- Joins the two side rails of a crawler frame, above a pair of pumps that hang below.
- Rails: 76.2 mm square, inner faces 803.8 mm apart. Datum: the rails' centre height.
- Above: a platform comes down to 57 mm over the datum.
- Below: the pumps' carrier rises to 60 mm under the datum.
- One of every four carries the hinges of both on its lugs. There their eyes come to 48 mm over and under the datum, and swing by 10°.
- Leg plates support three of every four from beneath, over 70 mm at each end; their outer faces are 76.2 mm apart along the robot. They need flat seats level with the rails' underside.
- Depending on its place, pin lugs or rest pads are welded to its top, underside or front face.
- Worst load: a cylinder with 45 kN, vertical, at mid-span, 86 mm ahead of the part's centre line.
- 160 a year, outdoors and often under water.

Lugs and legs want flat faces, and the offset load twists the part, so a closed square section suits both. I take 76.2 mm tube with a 6.35 mm wall: it lies flush with the rails above and below, and leaves 19 mm to the platform and 22 mm to the pump carrier. Where it carries the hinges, it clears their eyes by 10 mm at rest and by 4 mm at full swing.

With free ends, 45 kN at the middle of 803.8 mm gives 9.0 kN m. The section modulus is 35,800 mm³ with its rounded corners, so bending is 253 MPa. The 86 mm lever adds 3.9 kN m of torsion, half to each end, or 31 MPa of shear. Together that is about 260 MPa against the 355 of S355, and the welded ends will lower it.

The tube is sawn square to 803.8 mm and welded between the rails. It has no holes, which keeps water out once the ends are welded.

The part in build123d (millimetres):

```python
"""Crawler cross tube."""

import math
from functools import cache
from build123d import *

def both(size):
    return (-size, size)


Z = Vector(0, 0, 1)
T6 = 6.35
TUBE = 76.2
RAIL_Y = 440


def outline(points, mode=Mode.ADD):
    """Sketches a polygon; a third number rounds that corner."""
    edges, ends = [], []
    for before, (x, y, *radius), after in zip(points[-1:] + points[:-1], points, points[1:] + points[:1]):
        p = Vector(x, y)
        a, b = (Vector(*before[:2]) - p).normalized(), (Vector(*after[:2]) - p).normalized()
        half = math.radians(a.get_angle(b)) / 2
        leg = radius[0] / math.tan(half) if radius else 0
        ends.append((p + a * leg, p + b * leg))
        if radius:
            edges.append(Edge.make_three_point_arc(p + a * leg, p + (a + b).normalized() * radius[0] * (1 / math.sin(half) - 1), p + b * leg))
    edges += [Edge.make_line(a[1], b[0]) for a, b in zip(ends, ends[1:] + ends[:1]) if (a[1] - b[0]).length > 1e-6]
    add(Face(Wire(edges)), mode=mode)


def window(x0, x1, y0, y1, radius=0, mode=Mode.SUBTRACT):
    outline([(x, y, radius) if radius else (x, y) for x, y in ((x0, y0), (x1, y0), (x1, y1), (x0, y1))], mode)


def block(x0, x1, y0, y1, z0, z1, radius=0, mode=Mode.ADD):
    with BuildSketch(Plane.XY.offset(z0)) as plan:
        window(x0, x1, y0, y1, radius, Mode.ADD)
    extrude(plan.sketch, z1 - z0, dir=Z, mode=mode)


def box_tube(size, wall, length):
    """Square tube along z, from 0."""
    block(*both(size / 2), *both(size / 2), 0, length, 1.5 * wall)
    block(*both(size / 2 - wall), *both(size / 2 - wall), 0, length, 0.5 * wall, Mode.SUBTRACT)


@cache
def make_crawler_cross_tube():
    with BuildPart() as tube:
        box_tube(TUBE, T6, 2 * RAIL_Y - TUBE)
    return tube.part


result = make_crawler_cross_tube()
```
